- Holds the video camera under the nose of a small racing drone, looking up 17 degrees.
- Datum O: on the lens axis, 12 mm above the floor. "Behind" is measured along the axis.
- Two posts end in level faces 9.5 mm below O, 4.8 mm rearward and 18 mm to each side. Upright M2 screws enter them from below; their 1.3 mm heads are the craft's front feet.
- The camera goes in from behind. Its round pilot, 10.2 mm across, ends 1.2 behind O, and an 11 mm square shoulder starts at 1.1. Boards 15 wide and 14 high, centred on the axis, follow.
- A cover 16.1 wide closes the back, from 7.1 below the axis to 8.1 above. Its rear face lies 8.6 behind O. It is fitted by hand, without screws or glue, and must stay in. A rib on it, under the radio can of the rear board, stops it from sliding up, and foam between cover and can presses the camera forward.
- Frontal blows pass through the cover to the frame behind it.
- 25,000 a year.

A cover held without screws or glue needs springy catches, so the cradle is moulded in PA6. The mould opens along the lens. One slide forms the camera's pocket, another the screw holes. The first draws upward and leaves the top open, so there the cover relies on its rib under the can.

The front wall is 1 mm thick, with a 10.4 mm hole that centres the pilot. A notch opens the hole to the top edge. The cheeks are 16.2 apart and about 1.15 thick.

Slots free a finger about 4 mm wide in each cheek, with a barb 8.65 behind the face, just clear of the cover. Each barb overlaps the cover by 0.4. Bending a finger that far over 4.45 mm of length strains it by 1.5 × 1.15 × 0.4 / 4.45² = 3.5%. The finger thickens to 1.4 at the barb, which brings its root to nearly 4%; nylon takes that for a snap fitted a few times.

Two wings reach back to the posts. They are 1.2 thick, exactly what is left between post and screw head. Their holes lean 17 degrees, the way their pins draw, and are 2.4 across so that an upright M2 screw still passes.

CAD program (FreeCAD, mm):

```python
"""Camera cradle, in the camera's leaning axes: the origin is O, z points forward along the lens and y up the face."""

import math
import FreeCAD as App
import Part
from FreeCAD import Vector

DRAFT = 1
SLIDE_DRAFT = 0.6
INSIDE_R = 0.4
BUTTON_HEAD = (3.7, 1.3, 1.3)  # of the M2 screws: across, high, key
LUG_X = 18
LUG_Y = -29
CAMERA_TILT = 17
LENS_Y, LENS_Z = -33.8, 12  # where the lens axis leaves the face
CRADLE_W, CRADLE_TOP, CRADLE_SHELF, CRADLE_DEPTH, CRADLE_WALL = 18.6, 8.1, -7.2, 9.6, 1
FOOT_Y, WING_ROOT_X, WING_R, WING_T, WING_HOLE = -36, 10.1, 2.2, 1.2, 2.4
FOOT_RIB, FOOT_RECESS, RIB_PROUD, RIB_POINT = 2.2, 0.3, 0.15, -6.2
CHEEK_R, FINGER_PROUD, SCALLOP_Y, SCALLOP_R, SCALLOP_DEPTH = 0.8, 0.35, -5.9, 1, 0.5
LENS_HOLE = 10.4
NOTCH = ((-6.7, CRADLE_TOP + 1), (-4.6, 0), (0.9, 0), (0.9, CRADLE_TOP + 1))
SLOT_YS, SLOT_W, SLOT_FROM = (2, -3.3), 1.2, 4.2
CATCH_AT, BARB = 8.65, 0.45
COVER_W = 16.1
WING_Z = BUTTON_HEAD[1]
POST_Z = WING_Z + WING_T
CAMERA = App.Placement(Vector(0, LENS_Y, LENS_Z), App.Rotation(Vector(1, 0, 0), 90 - CAMERA_TILT))
LEVEL = CAMERA.inverse()  # the floor, in the camera's axes


def polar(r, angle):
    return r * math.cos(math.radians(angle)), r * math.sin(math.radians(angle))


LUGS = [(-LUG_X, LUG_Y), (LUG_X, LUG_Y)]
WING_HOLES = [LEVEL.multVec(Vector(x, y, WING_Z + WING_T / 2)) for x, y in LUGS]


def prism(points, direction):
    return Part.Face(Part.makePolygon(points + points[:1])).extrude(direction)


def from_floor(shape):
    return shape.transformed(LEVEL.toMatrix())


def finger_pair(profile, width):
    """The (x, z) profile, as wide as given along y, on both fingers."""
    points = [Vector(x, finger_y - width / 2, z) for x, z in profile]
    finger = prism(points, Vector(0, width, 0))
    return [finger, finger.mirror(Vector(0, 0, 0), Vector(1, 0, 0))]


def cradle_pocket():
    """The camera's room between the front wall and the catches; it opens upward."""
    rise = CRADLE_TOP - CRADLE_SHELF + 2
    flare = rise * math.tan(math.radians(SLIDE_DRAFT))
    sections = []
    for y, grow in ((CRADLE_SHELF, 0), (CRADLE_SHELF + rise, flare)):
        side = COVER_W / 2 + 0.05 + grow
        back = -CATCH_AT - grow
        front = -CRADLE_WALL - 0.1 + grow
        dx, dz = polar(INSIDE_R, 45)
        right = [
            Vector(side, y, back),
            Vector(side, y, front - INSIDE_R),
            Vector(side - INSIDE_R + dx, y, front - INSIDE_R + dz),
            Vector(side - INSIDE_R, y, front),
        ]
        left = [Vector(-p.x, p.y, p.z) for p in right]
        sections.append(Part.Wire([
            Part.makeLine(right[0], right[1]),
            Part.Arc(right[1], right[2], right[3]).toShape(),
            Part.makeLine(right[3], left[3]),
            Part.Arc(left[3], left[2], left[1]).toShape(),
            Part.makeLine(left[1], left[0]),
            Part.makeLine(left[0], right[0]),
        ]))
    return Part.makeLoft(sections, True)


def cradle_block():
    x = CRADLE_W / 2 - 0.05
    grow = CRADLE_DEPTH * math.tan(math.radians(SLIDE_DRAFT))
    # the wedge tapers along its y, which is then turned to z
    block = Part.makeWedge(
        -x - grow, -CRADLE_DEPTH, -CRADLE_TOP - grow, -CRADLE_TOP, -x,
        x + grow, 0, 2 * CRADLE_TOP + grow, 2 * CRADLE_TOP, x,
    )
    return block.rotated(Vector(0, 0, 0), Vector(1, 0, 0), 90)


def cradle_scallop():
    """Cut from the cheeks' rear edges, just over the wings."""
    length = CRADLE_W + 4 * CHEEK_R
    scallop = Part.makeCylinder(SCALLOP_R, length, Vector(0, 0, -length / 2))
    scallop = scallop.rotated(Vector(0, 0, 0), Vector(0, 1, 0), 90)
    return scallop.translated(Vector(0, SCALLOP_Y, SCALLOP_DEPTH - SCALLOP_R - CRADLE_DEPTH))


half = COVER_W / 2 + 0.05
finger_y, finger_w = sum(SLOT_YS) / 2, SLOT_YS[0] - SLOT_YS[1] - SLOT_W

cradle = cradle_block()
front_edges = [e for e in cradle.Edges if e.BoundBox.ZMin > -0.1 and e.BoundBox.YLength > CRADLE_TOP]
cradle = cradle.makeFillet(0.4, front_edges)

# the middle rib runs up the face to a point
rib = [(0, RIB_POINT)] + [
    (side * FOOT_RIB / 2, y)
    for side, y in ((-1, CRADLE_SHELF), (-1, -CRADLE_TOP - 1), (1, -CRADLE_TOP - 1), (1, CRADLE_SHELF))
]
cradle = cradle.fuse(prism([Vector(x, y, 0) for x, y in rib], Vector(0, 0, RIB_PROUD))).removeSplitter()

# the fingers thicken toward their tips
fingers = finger_pair([
    (CRADLE_W / 2 - 0.2, -SLOT_FROM),
    (CRADLE_W / 2 - 0.2, -CRADLE_DEPTH),
    (CRADLE_W / 2 + FINGER_PROUD, -CRADLE_DEPTH),
    (CRADLE_W / 2 - 0.05, -SLOT_FROM),
], finger_w - 0.3)
cradle = cradle.fuse(fingers).removeSplitter()

# the cheeks blend into the wings
blend_x = CRADLE_W / 2 - 0.1 + CHEEK_R
dx, dz = polar(CHEEK_R, 225)
right = [
    Vector(blend_x, FOOT_Y, POST_Z),
    Vector(blend_x + dx, FOOT_Y, POST_Z + CHEEK_R + dz),
    Vector(blend_x - CHEEK_R, FOOT_Y, POST_Z + CHEEK_R),
]
left = [Vector(-p.x, p.y, p.z) for p in right]
blend = Part.Face(Part.Wire([
    Part.makeLine(left[0], right[0]),
    Part.Arc(right[0], right[1], right[2]).toShape(),
    Part.makeLine(right[2], left[2]),
    Part.Arc(left[2], left[1], left[0]).toShape(),
])).extrude(Vector(0, CRADLE_W, 0))
cradle = cradle.fuse(from_floor(blend)).removeSplitter()
behind = Part.makeBox(
    2 * CRADLE_W, 6 * CRADLE_TOP, 2 * CRADLE_DEPTH,
    Vector(-CRADLE_W, -3 * CRADLE_TOP, -3 * CRADLE_DEPTH),
)
cradle = cradle.cut(behind)
cradle = cradle.cut(cradle_scallop())

# upright foot under the leaning face
upright = Part.makeBox(2 * CRADLE_W, 2 * CRADLE_W, 2 * CRADLE_W, Vector(-CRADLE_W, FOOT_Y, POST_Z))
cradle = cradle.common(from_floor(upright))

# the foot stands back between the cheeks and a middle rib
for x in (-half, FOOT_RIB / 2):
    recess = Part.makeBox(
        half - FOOT_RIB / 2, 2 * FOOT_RECESS, CRADLE_TOP,
        Vector(x, FOOT_Y - FOOT_RECESS, POST_Z),
    )
    cradle = cradle.cut(from_floor(recess))

# base with its two wings
reach = math.hypot(LUG_X - WING_ROOT_X, LUG_Y - FOOT_Y)
lean = math.degrees(math.atan2(LUG_Y - FOOT_Y, LUG_X - WING_ROOT_X) - math.asin(WING_R / reach))
dx, dy = polar(WING_R, lean - 90)
tip_x, tip_y = polar(WING_R, lean / 2)
right = [
    Vector(WING_ROOT_X, FOOT_Y, WING_Z),
    Vector(LUG_X + dx, LUG_Y + dy, WING_Z),
    Vector(LUG_X + tip_x, LUG_Y + tip_y, WING_Z),
    Vector(LUG_X, LUG_Y + WING_R, WING_Z),
]
left = [Vector(-p.x, p.y, p.z) for p in right]
base = Part.Face(Part.Wire([
    Part.makeLine(left[0], right[0]),
    Part.makeLine(right[0], right[1]),
    Part.Arc(right[1], right[2], right[3]).toShape(),
    Part.makeLine(right[3], left[3]),
    Part.Arc(left[3], left[2], left[1]).toShape(),
    Part.makeLine(left[1], left[0]),
])).extrude(Vector(0, 0, WING_T))
cradle = cradle.fuse(from_floor(base)).removeSplitter()

for hole in WING_HOLES:  # they lean with the face, the way that their pins draw
    cradle = cradle.cut(
        Part.makeCylinder(WING_HOLE / 2, 3 * WING_T, hole - Vector(0, 1.5 * WING_T, 0), Vector(0, 1, 0))
    )

# open back, with a barb left on each finger
cradle = cradle.cut(Part.makeBox(
    2 * half, 3 * CRADLE_TOP, CRADLE_DEPTH,
    Vector(-half, CRADLE_SHELF, -CATCH_AT + 0.5 - CRADLE_DEPTH),
))
barbs = finger_pair([
    (half + 0.2, -CATCH_AT),
    (half - BARB, -CATCH_AT),
    (half - BARB, -CATCH_AT - 0.3),
    (half, -CRADLE_DEPTH),
    (half + 0.2, -CRADLE_DEPTH),
], finger_w)
cradle = cradle.fuse(barbs).removeSplitter()
cradle = cradle.cut(cradle_pocket())

for slot_y in SLOT_YS:
    sections = []
    for z, grow in (
        (-SLOT_FROM, 0),
        (-SLOT_FROM - CRADLE_DEPTH, CRADLE_DEPTH * math.tan(math.radians(DRAFT))),
    ):
        x, y = CRADLE_W + grow, SLOT_W / 2 + grow
        sections.append(Part.makePolygon([
            Vector(-x, slot_y - y, z),
            Vector(x, slot_y - y, z),
            Vector(x, slot_y + y, z),
            Vector(-x, slot_y + y, z),
            Vector(-x, slot_y - y, z),
        ]))
    cradle = cradle.cut(Part.makeLoft(sections, True, True))

lens_hole = Part.makeCylinder(LENS_HOLE / 2, 2 * CRADLE_WALL, Vector(0, 0, -2 * CRADLE_WALL))
lens_hole = lens_hole.rotated(Vector(0, 0, 0), Vector(0, 0, 1), 90)  # its seam falls in the notch
notch = prism([Vector(x, y, 0) for x, y in NOTCH], Vector(0, 0, -2 * CRADLE_WALL))
cradle = cradle.cut([lens_hole, notch])

result = cradle.removeSplitter()
Part.show(result)
```
